This is the centre of a centrifuge rotor: it joins motor shaft, aluminium body and lid. Heights are from the large end of the shaft's cone, which runs from 16.7 to 10 mm across over 19 mm, with an M8 stud above.

- Body: 26 mm bore with a 0.6 mm bevel at each end, lower face at 5 mm, upper face at 18 mm. A nut, M25 x 1 and 5 mm high, clamps it from below. A rubber ring, 47 x 37 x 1.5 mm, lies on the upper face and needs 0.3 mm of squeeze.
- Captive shaft nut: flange 16.5 mm across, from 25.6 to 36.5 mm, on a 16 x 1.6 mm washer. A ring 19.04 mm across, from 36.8 to 44.2 mm, retains it.
- Lid: 31.1 mm bore. Three 4 mm hard pins, 120 degrees apart with tips at 12.4 mm radius, must click home at 38.4 mm within half a turn. Seals push up with 170 N, or 310 N when 0.3 mm lower. One seal's bead, at 16.8 mm radius, reaches down to 26.7 mm.

Autoclaved; 6,000 a year.

At the click each pin presses with 310 / 3 = 103 N on a line of about 2.7 mm, behind its bevelled tip: some 820 MPa of contact pressure. That calls for hardened steel, and the autoclave for stainless, so I take 420. It is turned, grooved, hardened, and ground on pilot, head and cones.

Three spiral grooves of 20 mm lead slope at about 13 degrees where the pins run, so greased pins slide down by themselves. In 108 degrees the grooves fall 6 mm. Each groove ends in a catch. A hump 0.3 mm below the catch's top holds the pin, and a 23 degree ramp gives the click. Flats at the top let the pins in.

The pilot is 26.05 mm, for a shrink fit. The 35 mm shoulder takes the body, and the foot's edge, 1.2 mm above it, squeezes the rubber ring. The foot's top is a cone from 42 to 31 mm across, a smooth landing for the lid's inner seal below the grooves.

The model, in FreeCAD:

```python
"""Hub. Its z is 2 mm more than the brief's heights: the large end of the shaft's cone lies at z = 2."""

import math

import FreeCAD as App
import Part
from FreeCAD import Vector

FLOOR_Z = 21.5
RED_T = 1.5
RED_SQUEEZE = 0.3
LAND_Z, LAND_D = FLOOR_Z - RED_T, 35  # the hub's shoulder
PILOT_D = 26
PILOT_SHRINK = 0.05
BOSS_Z = 7
BOSS_BEVEL = 0.6
HUB_THREAD = 25
RELIEF_D = 23.5
RELIEF_W = 1.5
RELIEF_Z = BOSS_Z + 0.2
HUB_D = 31
HUB_Z = 48.8
HUB_TOP_D = 24.4
HUB_BEVEL = 1.7
FOOT_D, FOOT_Z, FOOT_CONE_Z = 42, 25.3, 30.3
HUB_END_Z, CONE_D, CONE_L, CONE_ANGLE, SHAFT_HOLE = 2, 16.7, 19, 20, 8.5  # seat for the motor shaft's cone
POCKET_D, POCKET_Z = 17, 26
STARTS, LEAD, GROOVE_W, GROOVE_ROOT, GROOVE_Z = 3, 20, 4.8, 11.8, 37  # right-hand; GROOVE_Z is the floor at the locked end
CATCH_W, CATCH_Z, CATCH_ROOT, CATCH_BLEND = 4.2, (36.7, 42.4), 11.3, 0.5  # the catch cuts into the groove's roof
HUMP, HUMP_L, RAMP_ANGLE = 0.3, 1.8, 23  # a level hump lies this much under the catch's top; the seals drive the greased pins home up the ramp behind it
ENTRY_ANGLE, ENTRY_R, ENTRY_Z = 108, 12.1, 45.3  # a flat trims the thin start of each land, and lets the pins in
RETAINER_D = 19
RETAINER_Z = 38.8


def turned(outline):
    """Revolves an outline about z. Its corners are (r, z), or (r, z, radius) where they are rounded."""
    points = [Vector(corner[0], 0, corner[1]) for corner in outline]
    edges, ends = [], []
    for i, corner in enumerate(outline):
        point = points[i]
        if len(corner) == 3:
            radius = corner[2]
            back = (points[i - 1] - point).normalize()
            ahead = (points[(i + 1) % len(points)] - point).normalize()
            half = back.getAngle(ahead) / 2
            start = point + back * (radius / math.tan(half))
            end = point + ahead * (radius / math.tan(half))
            middle = point + (back + ahead).normalize() * (radius / math.sin(half) - radius)
            edges.append(Part.Arc(start, middle, end).toShape())
            ends.append((start, end))
        else:
            ends.append((point, point))
    for i in range(len(ends)):
        edges.append(Part.LineSegment(ends[i - 1][1], ends[i][0]).toShape())
    section = Part.Face(Part.Wire(Part.sortEdges(edges)[0]))
    return section.revolve(Vector(0, 0, 0), Vector(0, 0, 1), 360)


def notch(r, root, z, width):
    """A square groove in a round face, from its upper edge to its lower."""
    return [(r, z + width / 2), (root, z + width / 2), (root, z - width / 2), (r, z - width / 2)]


PILOT_R, EDGE_Z = (PILOT_D + PILOT_SHRINK) / 2, FLOOR_Z - RED_SQUEEZE
HUB_END = [(RELIEF_D / 2, HUB_END_Z), (HUB_THREAD / 2, HUB_END_Z + (HUB_THREAD - RELIEF_D) / 2)]
HUB_RELIEF = notch(HUB_THREAD / 2, RELIEF_D / 2, RELIEF_Z - RELIEF_W / 2, RELIEF_W)[:0:-1]
HUB_PILOT = [(PILOT_R - 0.3, RELIEF_Z), (PILOT_R, BOSS_Z + BOSS_BEVEL), (PILOT_R, LAND_Z, 0.5), (LAND_D / 2, LAND_Z), (LAND_D / 2, EDGE_Z), (FOOT_D / 2, EDGE_Z, 0.2)]
HUB_HEAD = [(FOOT_D / 2, FOOT_Z), (HUB_D / 2, FOOT_CONE_Z), (HUB_D / 2, HUB_Z - HUB_BEVEL), (HUB_TOP_D / 2, HUB_Z)]
HUB_POCKET = [(RETAINER_D / 2 + 0.4, HUB_Z), (RETAINER_D / 2, HUB_Z - 0.4), (RETAINER_D / 2, RETAINER_Z), (POCKET_D / 2, RETAINER_Z), (POCKET_D / 2, POCKET_Z, 0.5), (SHAFT_HOLE / 2, POCKET_Z)]
HUB_CONE = [(SHAFT_HOLE / 2, HUB_END_Z + CONE_L), (CONE_D / 2 - CONE_L * math.tan(math.radians(CONE_ANGLE / 2)), HUB_END_Z + CONE_L), (CONE_D / 2, HUB_END_Z, 0.5)]
CATCH_TOP = CATCH_Z[1] - CATCH_W / 2
CATCH = [(0, CATCH_Z[0] + CATCH_W / 2), (HUMP_L, CATCH_TOP - HUMP), (HUMP / math.tan(math.radians(RAMP_ANGLE)), CATCH_TOP - HUMP), (0, CATCH_TOP)]

helix = Part.makeHelix(LEAD, HUB_Z + 1 - GROOVE_Z, HUB_D / 2)
section = Part.makePolygon([
    Vector(GROOVE_ROOT, 0, 0),
    Vector(GROOVE_ROOT + 5, 0, 0),
    Vector(GROOVE_ROOT + 5, 0, GROOVE_W),
    Vector(GROOVE_ROOT, 0, GROOVE_W),
    Vector(GROOVE_ROOT, 0, 0),
])
groove = Part.Wire(helix).makePipeShell([section], True, True)
groove.translate(Vector(0, 0, GROOVE_Z))

path = Part.makePolygon([Vector(CATCH_ROOT, y, z) for y, z in CATCH + CATCH[:1]])
catch = Part.Face(path).makeOffset2D(CATCH_W / 2).extrude(Vector(5, 0, 0))
catch = catch.makeFillet(CATCH_BLEND, [e for e in catch.Edges if e.CenterOfMass.x < CATCH_ROOT + 0.01])

entry = Part.makeBox(5, HUB_D, 5, Vector(ENTRY_R, -HUB_D / 2, ENTRY_Z))

hub = turned(HUB_END + HUB_RELIEF + HUB_PILOT + HUB_HEAD + HUB_POCKET + HUB_CONE)
for angle in range(0, 360, 360 // STARTS):
    hub = hub.cut(groove.rotated(Vector(0, 0, 0), Vector(0, 0, 1), angle))
    hub = hub.cut(catch.rotated(Vector(0, 0, 0), Vector(0, 0, 1), angle))
for angle in range(0, 360, 360 // STARTS):
    hub = hub.cut(entry.rotated(Vector(0, 0, 0), Vector(0, 0, 1), ENTRY_ANGLE + angle))

result = hub
Part.show(result)
```
